- Drives a shuttling deck, 222 mm to each side of centre, from a fixed pinion.
- Pinion: 20 teeth, module 0.7, 20°, 7 wide, on an upright shaft. Mesh backlash 0.08.
- Deck: the rack hangs under a flat face, with its back against a rib 18.3 behind the pinion's axis. The pinion's teeth lie 1 to 8 below that face.
- Deck threads: M3, 5.3 deep, six at 88 spacing, 13 behind the pinion's axis.
- Room: under the rack, fixed parts pass 12 below the deck's face. Beside it they pass only 4 below: a switch up to 5.3 behind the pinion's axis, and guide blocks from 19 behind it. Stop pins begin 295 from the centre.
- Force: 86 N at most.
- Spills are kept off by the deck, but the air is humid.
- 150 a year.

Travel decides the length: 480 leaves 18 mm of teeth beyond the pinion at each end. A sawn length of bright C45 flat, 12 × 8, needs little other work before the teeth are cut.

The 8 mm height covers the pinion's full 7 mm face and leaves 4 mm to the fixed parts below. From pitch line to back is 11.3, so with the pinion's radius of 7 the back meets the rib at 18.3. The rib then sets the mesh and the screws only clamp. Each tooth is thinned by 0.04, half of the backlash.

At 86 N a tooth sees about 86 / (7 × 0.7 × 0.48) = 37 MPa.

Six M3 holes lie 6 behind the pitch line, clear of the teeth. Counterbores 4 deep sink the heads, as they pass over the fixed parts. Blackening alone hardly keeps rust off in humid air: the rack must be oiled after it, and its teeth kept greased.

CAD program (build123d, mm):

```python
"""Rack. Origin on the pitch line at the underside, 8 below the deck's face, with a gap in the middle; the teeth point to -y."""

import math
from build123d import *

UP = (0, 0, 1)
DOWN = (0, 0, -1)
BACK = (0, 1, 0)
RIGHT = (1, 0, 0)
HANGING = (Align.CENTER, Align.CENTER, Align.MAX)


def grid(pitch_u, pitch_v, columns=2, rows=2, about=(0, 0)):
    return [(about[0] + (i - (columns - 1) / 2) * pitch_u, about[1] + (j - (rows - 1) / 2) * pitch_v) for i in range(columns) for j in range(rows)]


CLEARANCE = {2.5: 2.9, 3: 3.4, 4: 4.5, 5: 5.5, 6: 6.6, 8: 9}
COUNTERBORE = {2.5: 5, 3: 6, 4: 8, 6: 11, 8: 14}
MODULE = 0.7
BACKLASH = 0.08
RACK_L, RACK_W, RACK_H, RACK_HOLES = 480, 12, 8, grid(88, 0, 6, 1, (0, 6))  # about the pitch line


def on(spots, level, facing=UP):
    """Places on a face, their z pointing out of it. Spots are (x, y) on a top or bottom, (x, z) on a front or back, (y, z) on a side."""
    axis = [abs(k) for k in facing].index(1)
    return [Plane((*spot[:axis], level, *spot[axis:]), x_dir=BACK if axis == 0 else RIGHT, z_dir=facing).location for spot in spots]


def slab(xs, ys, zs, mode=Mode.ADD):
    with Locations((sum(xs) / 2, sum(ys) / 2, sum(zs) / 2)):
        Box(abs(xs[1] - xs[0]), abs(ys[1] - ys[0]), abs(zs[1] - zs[0]), mode=mode)


def drilled(places, d, depth):
    with Locations(*places):
        Cylinder(d / 2, depth, align=HANGING, mode=Mode.SUBTRACT)


def counterbored(places, size, depth, through):
    drilled(places, CLEARANCE[size], through)
    drilled(places, COUNTERBORE[size], depth)


pitch, slope = math.pi * MODULE, math.tan(math.radians(20))
mouth, root = pitch / 4 + BACKLASH / 4 + MODULE * slope, pitch / 4 + BACKLASH / 4 - 1.25 * MODULE * slope
with BuildPart() as rack:
    slab((-RACK_L / 2, RACK_L / 2), (-MODULE, RACK_W - MODULE), (0, RACK_H))
    with BuildSketch():
        with GridLocations(pitch, 0, 2 * int(RACK_L / 2 / pitch) + 1, 1):
            Polygon((-mouth, -MODULE), (mouth, -MODULE), (root, 1.25 * MODULE), (-root, 1.25 * MODULE), align=None)
    extrude(amount=RACK_H, mode=Mode.SUBTRACT)
    counterbored(on(RACK_HOLES, 0, DOWN), 3, 4, RACK_H)

result = rack.part
```
